Needed: a lid for the battery opening in a stair climber's steel cover, taken off by hand. Datum: the M5 nut in the cover's ridge, on the middle line.

- The cover has a flat ridge out to 43 mm each side, slopes that fall 34 mm by 87 mm out, and flat shoulders out to 148 mm.
- The opening starts 34 mm behind the nut, is 78 mm wide each side of the middle, and runs out through the cover's rear edge, 284 mm behind the nut.
- A knob with an M5 stud is the only fastener.
- A hand crank of 115 g hangs under the ridge on two stick-on clips.
- Splashes from above must stay out of the opening's front and sides.
- 300 a year, no special tools.

With a single knob, the shape itself has to keep the hatch from turning or sliding sideways. I give it the cover's own section, so that it sits astride the ridge and rests on the slopes and shoulders. It is 1 mm DC01, cut by laser and folded along four parallel lines, then coated.

It starts 11 mm ahead of the nut and ends level with the cover's rear edge. The front tapers to 46 mm each side of the middle, and the sides widen to 114 mm. It overlaps the opening by 16 mm at the front corners, where the overlap is least, and by 45 mm in front, so splashes have to run uphill or under a lap to get in.

The knob's hole is 5.5 mm, the medium clearance for M5. The ridge behind it stays flat and unbroken, which leaves a clean face for the crank's clips.

The part in FreeCAD (millimetres):

```python
"""Hatch. x runs back from the carrier's nose and z up from the floor: the nut is at x = 304, y = 0, and the top of the cover's ridge at z = 206."""

import math
import FreeCAD as App
import Part
from FreeCAD import Vector

SKIN = 1
CLEAR = {3: 3.4, 4: 4.5, 5: 5.5, 6: 6.6, 8: 9, 10: 11}  # clearance holes, ISO 273
SHOULDER_Z, RIDGE_Z, SHOULDER_Y, RIDGE_Y, COVER_END, COVER_R = 172, 206, 87, 43, 588, 2
HATCH_FRONT, HATCH_CORNER, HATCH_WIDE, HATCH_KNOB = 293, (332, 97), (490, 114), 304
HATCH_R = 6  # rear corners

LENGTH = COVER_END - HATCH_FRONT
SLOPE = math.atan2(RIDGE_Z - SHOULDER_Z, SHOULDER_Y - RIDGE_Y)

# The bends under the sheet: axis (y, z) and radius, negative where the axis is above the sheet
RIDGE_R = COVER_R + SKIN
RIDGE_BEND = (RIDGE_Y - RIDGE_R * math.tan(SLOPE / 2), RIDGE_Z - RIDGE_R, RIDGE_R)
SHOULDER_BEND = (SHOULDER_Y + COVER_R * math.tan(SLOPE / 2), SHOULDER_Z + COVER_R, -COVER_R)


def front_x(y):
    """The hatch's slanting front edge."""
    y0 = RIDGE_Y + 3
    return HATCH_FRONT + (y - y0) * (HATCH_CORNER[0] - HATCH_FRONT) / (HATCH_CORNER[1] - y0)


def on_bend(bend, angle, height=0, x=HATCH_FRONT):
    """A point on a bend, at a height over the sheet's underside."""
    y, z, radius = bend
    return Vector(x, y + (radius + height) * math.sin(angle), z + (radius + height) * math.cos(angle))


def bent_strip(bend):
    """A bend of the sheet over the hatch's full length."""
    low = [on_bend(bend, a) for a in (0, SLOPE / 2, SLOPE)]
    high = [on_bend(bend, a, SKIN) for a in (SLOPE, SLOPE / 2, 0)]
    wire = Part.Wire([
        Part.Arc(*low).toShape(),
        Part.LineSegment(low[2], high[0]).toShape(),
        Part.Arc(*high).toShape(),
        Part.LineSegment(high[2], low[0]).toShape(),
    ])
    return Part.Face(wire).extrude(Vector(LENGTH, 0, 0))


def front_curve(height):
    """The front edge across the shoulder's bend, carried square to the sheet to a height."""
    steps = range(-1, 10)
    points = []
    for i in steps:
        angle = SLOPE * i / 8
        x = front_x(on_bend(SHOULDER_BEND, angle).y)
        points.append(on_bend(SHOULDER_BEND, angle, height, x))
    curve = Part.BSplineCurve()
    curve.interpolate(Points=points, Parameters=[(i + 1) / 10 for i in steps])
    return curve.toShape()


# Ridge
ridge_y = RIDGE_BEND[0]
ridge = Part.makeBox(LENGTH, 2 * ridge_y, SKIN, Vector(HATCH_FRONT, -ridge_y, RIDGE_Z))
ridge_bend = bent_strip(RIDGE_BEND)

# Slope, its edges square to the sheet
top = on_bend(RIDGE_BEND, SLOPE)
foot = on_bend(SHOULDER_BEND, SLOPE)
knee_y = RIDGE_Y + 3
knee = Vector(HATCH_FRONT, knee_y, RIDGE_Z - (knee_y - RIDGE_Y) * math.tan(SLOPE))
slope = Part.Face(Part.makePolygon([
    top,
    knee,
    Vector(front_x(foot.y), foot.y, foot.z),
    Vector(COVER_END, foot.y, foot.z),
    Vector(COVER_END, top.y, top.z),
    top,
])).extrude(Vector(0, math.sin(SLOPE), math.cos(SLOPE)) * SKIN)

# Bend at the shoulder, behind the front edge
front = Part.makeRuledSurface(front_curve(-0.5), front_curve(SKIN + 0.5))
shoulder_bend = bent_strip(SHOULDER_BEND).common(front.extrude(Vector(COVER_END, 0, 0)))

# Shoulder
shoulder_y = SHOULDER_BEND[0]
wide = HATCH_WIDE[1]
corner_x, corner_y = COVER_END - HATCH_R, wide - HATCH_R
outline = Part.makePolygon([
    Vector(COVER_END, corner_y, SHOULDER_Z),
    Vector(COVER_END, shoulder_y, SHOULDER_Z),
    Vector(front_x(shoulder_y), shoulder_y, SHOULDER_Z),
    Vector(*HATCH_CORNER, SHOULDER_Z),
    Vector(*HATCH_WIDE, SHOULDER_Z),
    Vector(corner_x, wide, SHOULDER_Z),
])
corner = Part.Arc(
    Vector(corner_x, wide, SHOULDER_Z),
    Vector(corner_x + HATCH_R * math.sqrt(0.5), corner_y + HATCH_R * math.sqrt(0.5), SHOULDER_Z),
    Vector(COVER_END, corner_y, SHOULDER_Z),
)
shoulder = Part.Face(Part.Wire(outline.Edges + [corner.toShape()])).extrude(Vector(0, 0, SKIN))

side = [ridge_bend, slope, shoulder_bend, shoulder]
other_side = [s.mirror(Vector(0, 0, 0), Vector(0, 1, 0)) for s in side]
hatch = ridge.multiFuse(side + other_side, 1e-5).removeSplitter()
hatch = hatch.cut(Part.makeCylinder(CLEAR[5] / 2, 10 * SKIN, Vector(HATCH_KNOB, 0, RIDGE_Z - 5 * SKIN)))

result = hatch
Part.show(result)
```
